The hollow nose of a pool cleaner's bumper is open underneath. This piece closes it and carries two foam blocks. Datum: the floor under the hose axis, front toward -y, z up, in mm.

- The bumper's lower edge lies at z = 46.1. Ahead of y = -108 it curves up on a radius of 58. The closed underside should continue that surface.
- The nose's inner face lies 2.6 inside a line with corners at (0, -152), radius 900, and (±185, -127), radius 58, taken at z = 46. It leans inward 7 degrees.
- Four bosses for 4.2 mm screws end at z = 68, at x = ±40 and ±88, y = -98.5. Screws are driven from below.
- The foam blocks, 56 x 15, lie at x = ±62, y = -124 to -109, and mustn't slide.
- Ribs inside the nose, at x = ±14, ±52 and ±72, end 2.55 above the closed underside ahead of y = -125. From there back to y = -111 they end at z = 66, the top of the blocks.
- Stay ahead of y = -86.
- Sun, chlorine, knocks against pool walls at crawling speed.
- 30,000 a year, from a mould that opens straight.

It lives in the sun beside the bumper, so it is injection moulded in ASA. The floor is a 2.4 mm skin that follows the bumper's lower edge and its 58 mm curve, and stops 0.35 mm short of the nose's inner face.

The screw bosses end about 20 mm above that floor. A wall along the rear, 200 mm long, rises to them and stiffens the skin. Four tabs, 12 mm wide, stand out behind its top. Their screw heads are then reached from below, behind the plate, and no hole shows in the underside.

Four 4 mm pegs, two for each foam block and 40 mm apart, keep the blocks from sliding or turning. The bumper's ribs at x = ±52 and ±72 keep them from floating up off the pegs, and all six ribs back the skin, 0.15 mm above it.

The mould parts along the curved underside. Its core rises behind the rear wall to form the undersides of the tabs, so it opens straight without a side core. The wall leans 1 degree and the pegs have 0.55 degrees of draft.

The model, in build123d:

```python
"""Nose plate."""

import math
from build123d import *

LEAST_DRAFT = 0.55
WALL = 2.6
LEDGE_Z = 46
BUMPER_HALF = [(0, -152, 900), (185, -127, 58), (195.1, -25, 400), (195.1, 87.6, 30)]
BUMPER_DRAFT = 7
BUMPER_Z = LEDGE_Z + 0.1
CHIN_Y, CHIN_RADIUS = -108, 58
PLATE_HALF_LENGTH, PLATE_REAR_Y, PLATE_THICK, PLATE_TOP_Z = 154, -105, 2.4, 68
PLATE_SCREWS, PLATE_SCREW_Y, PLATE_TAB_HALF, PLATE_WALL_HALF = (-88, -40, 40, 88), -98.5, 6, 100
FLOAT_X = 62
FLOAT_PEG_X = 20
FLOAT_PEG_Y = -116.5
FLOAT_PEG_D = 4
CLEAR_D = 4.6


def tan(degrees):
    return math.tan(math.radians(degrees))


def polar(radius, degrees):
    return radius * math.cos(math.radians(degrees)), radius * math.sin(math.radians(degrees))


def both_sides(half):
    """The whole outline from its right half."""
    return [*half, *((-x, y, r) for x, y, r in reversed(half) if x)]


def rectangle(x0, x1, y0, y1, radius=0):
    (x0, x1), (y0, y1) = sorted((x0, x1)), sorted((y0, y1))
    return [(x0, y0, radius), (x1, y0, radius), (x1, y1, radius), (x0, y1, radius)]


def outline(corners, z=0, inset=0):
    """A closed wire of lines and corner arcs at height z, moved inward by inset."""
    bends = []
    for before, (x, y, radius), after in zip(corners[-1:] + corners[:-1], corners, corners[1:] + corners[:1]):
        come, go = Vector(x - before[0], y - before[1]).normalized(), Vector(after[0] - x, after[1] - y).normalized()
        turn = math.atan2(come.cross(go).Z, come.dot(go))
        inward = Vector(-come.Y - go.Y, come.X + go.X).normalized()
        corner = Vector(x, y, z) + inward * (inset / math.cos(turn / 2))
        radius = radius and max(radius - math.copysign(1, turn) * inset, 0.2)
        leg, sag = radius * math.tan(abs(turn) / 2), math.copysign(radius / math.cos(turn / 2) - radius, turn)
        bends.append((corner - come * leg, corner + inward * sag, corner + go * leg))
    edges = []
    for bend, following in zip(bends, bends[1:] + bends[:1]):
        if (bend[0] - bend[2]).length > 1e-6:
            edges.append(Edge.make_three_point_arc(*bend))
        edges.append(Edge.make_line(bend[2], following[0]))
    return Wire(edges)


def prism(corners, z0, z1, draft=0.0, inset=0.0):
    """An outline extruded from z0 to z1, up or down, narrowing by the draft."""
    if not draft:
        return Solid.extrude(Face(outline(corners, z0, inset)), (0, 0, z1 - z0))
    return Solid.make_loft([outline(corners, z0, inset), outline(corners, z1, inset + abs(z1 - z0) * tan(draft))], ruled=True)


def peg(x, y, diameter, z0, z1, draft=0.0):
    """A round boss or core pin from z0 to z1, narrowing by the draft."""
    base, height = Plane((x, y, z0), x_dir=(1, 0, 0), z_dir=(0, 0, z1 - z0)), abs(z1 - z0)
    return Solid.make_cone(diameter / 2, diameter / 2 - height * tan(draft), height, base) if draft else Solid.make_cylinder(diameter / 2, height, base)


def across(profile, x0, x1):
    """A side profile of (y, z) points extruded along x."""
    return Solid.extrude(Face(Wire.make_polygon([(x0, y, z) for y, z in profile])), (x1 - x0, 0, 0))


def chin(lift=0.0):
    """All that lies under the bumper's lower edge, which curves up at the nose."""
    z, reach = BUMPER_Z + lift, 260
    centre = Vector(-reach, CHIN_Y, BUMPER_Z + CHIN_RADIUS)
    curve = [centre + Vector(0, *polar(CHIN_RADIUS - lift, -90 - angle)) for angle in (0, 20, 40)]
    rest = [curve[2], (-reach, -200, curve[2].Z), (-reach, -200, -20), (-reach, 150, -20), (-reach, 150, z), curve[0]]
    return Solid.extrude(Face(Wire([Edge.make_three_point_arc(*curve), *Wire.make_polygon(rest, close=False).edges()])), (2 * reach, 0, 0))


lean, tab_z = (PLATE_TOP_Z - BUMPER_Z) * tan(1), PLATE_TOP_Z - PLATE_THICK
front = PLATE_REAR_Y - PLATE_THICK
with BuildPart() as plate:
    add(prism(both_sides(BUMPER_HALF), LEDGE_Z, PLATE_TOP_Z, BUMPER_DRAFT, WALL + 0.35))
    add(prism(rectangle(-PLATE_HALF_LENGTH, PLATE_HALF_LENGTH, -170, PLATE_REAR_Y, 14), LEDGE_Z, PLATE_TOP_Z), mode=Mode.INTERSECT)
    add(chin(PLATE_THICK), mode=Mode.INTERSECT)
    add(across([(front, BUMPER_Z), (PLATE_REAR_Y + 0.2, BUMPER_Z), (PLATE_REAR_Y + 0.2 + lean, PLATE_TOP_Z), (front + lean, PLATE_TOP_Z)], -PLATE_WALL_HALF, PLATE_WALL_HALF))
    add([prism(rectangle(x - PLATE_TAB_HALF, x + PLATE_TAB_HALF, PLATE_REAR_Y - 1, PLATE_SCREW_Y + PLATE_TAB_HALF, 1), tab_z, PLATE_TOP_Z) for x in PLATE_SCREWS])
    add([peg(x + dx, FLOAT_PEG_Y, FLOAT_PEG_D, BUMPER_Z + 1.6, 60, LEAST_DRAFT) for x in (FLOAT_X, -FLOAT_X) for dx in (FLOAT_PEG_X, -FLOAT_PEG_X)])
    add([chin(), *(peg(x, PLATE_SCREW_Y, CLEAR_D, tab_z - 1, PLATE_TOP_Z + 1) for x in PLATE_SCREWS)], mode=Mode.SUBTRACT)

result = plate.part
```
